The loaded deck of a small carrier must stand on the walls of its steel box without crushing the foam seal on the rim. This piece goes on the inner face of the 2 mm wall and carries one deck rib, a 25 mm square tube with 3 mm corner radii that runs across the box.

Measured from the deck bolt's axis, the rib's underside is 28 up and the box's rim 21 up. The bolt is an M10 and passes through the wall from outside; a lug on the deck is drawn against this piece and will be set to suit its thickness.

A 500 kg pallet set down on one end first puts 2.5 kN on each of two supports. 800 a year.

The rib needs an edge to stand on, 7 mm above the rim, so that the steel and not the foam takes the weight. A flat plate on the wall gives that: S235, 6 mm, laser cut, 40 wide and 46 high, welded on with its hole over the wall's.

The rib's flat underside is 19 mm wide. On a 6 mm edge, 2.5 kN makes 22 MPa. The plate is wider than the rib, so the rib still bears fully if it is welded a little off its place.

The 11 mm hole gives the M10 bolt 1 mm of play. The plate also stiffens the thin wall where the bolt clamps. Its inner face is masked from paint, since the lug is drawn up against it.

The part in FreeCAD (millimetres):

```python
"""Deck support. Welded to the box wall, hole on hole; a rib lies on its upper edge. The origin is the deck bolt."""

import FreeCAD as App
import Part
from FreeCAD import Vector

CLEAR = {3: 3.4, 4: 4.5, 5: 5.5, 6: 6.6, 8: 9, 10: 11}  # clearance holes by thread
BRACKET = 6
DECK_Z = 400
DECK_T = 3
RAIL = (25, 1.5, 3)
DECK_UNDER = DECK_Z - DECK_T - RAIL[0]
SUPPORT = (40, 46)
BOLT_Z = DECK_UNDER - 28

width, height = SUPPORT
top = DECK_UNDER - BOLT_Z
part = Part.makeBox(width, height, BRACKET, Vector(-width / 2, top - height, 0))
corners = [e for e in part.Edges if abs(e.CenterOfMass.z - BRACKET / 2) < 1e-6]
part = part.makeFillet(3, corners)
part = part.cut(Part.makeCylinder(CLEAR[10] / 2, BRACKET))

result = part
Part.show(result)
```
